- Presses the second lining of a slipping clutch against its chain sprocket, in a combat robot's lift.
- Lining: 128 mm outside, 64 mm inside.
- A disc spring pushes on the other face with 27 kN, through its rim at about 124 mm diameter.
- The plate slides on a 63 mm hub seat and must turn with it. The hub has four round-bottomed flutes, 10 mm wide, with their round ends centred on a 61 mm circle, at 45 degrees and every 90 degrees after.
- It carries half of the clutch's 750 N m.
- All sizes are from the hub's axis. Two plates a year are needed.

The spring pushes on a narrow ring near the rim, and a flat disc passes that on to the lining. I use 6 mm S355, 130 mm across, which covers the lining. It doesn't press evenly. An even pressure would act at a radius of about 50 mm, 12 mm inside the spring's rim, and with that lever 27 kN would dish the plate by some 0.6 mm, far more than a 3 mm lining gives. So the outer part of the lining bears most of the load and wears first. Friction has its longest lever there, so the torque doesn't suffer; the slip is set at 750 N m on the built clutch, with the nut behind the spring. Sheet is flat enough as supplied; the plate is laser-cut and deburred.

The 63.3 mm bore slides on the hub. Four lugs, cut in the same outline, reach inward into the flutes. They are 9.4 mm wide, so they have 0.3 mm of play a side and can't jam as the linings wear. Their round noses match the flutes and leave no sharp corner there.

Half the torque is 375 N m. At a radius of about 29 mm that puts 3.2 kN on each lug, or some 57 MPa in shear across 9.4 × 6 mm. Plain structural steel is enough, with no separate keys or pins.

The model, in OpenSCAD:

```openscad
// Pressure plate.

$fn = 192;

TAB_PLAY = 0.3;  // on the bore's diameter, and on each side of a lug
CLUTCH_D = 130;
PRESSURE_T = 6;
CLUTCH_SEAT = 63;
FLUTE_D = 10;
FLUTES = [61, 4, 45];  // the pressure plate's lugs slide in these: circle, count, first angle

// Round-bottomed, and open outward.
module flutes(width) {
    for (i = [0 : FLUTES[1] - 1])
        rotate(FLUTES[2] + i * 360 / FLUTES[1])
            hull()
                for (x = [0, FLUTE_D])
                    translate([FLUTES[0] / 2 + x, 0])
                        circle(d = width);
}

linear_extrude(PRESSURE_T) {
    difference() {
        circle(d = CLUTCH_D);
        circle(d = CLUTCH_SEAT + TAB_PLAY);
    }
    flutes(FLUTE_D - 2 * TAB_PLAY);  // lugs
}
```
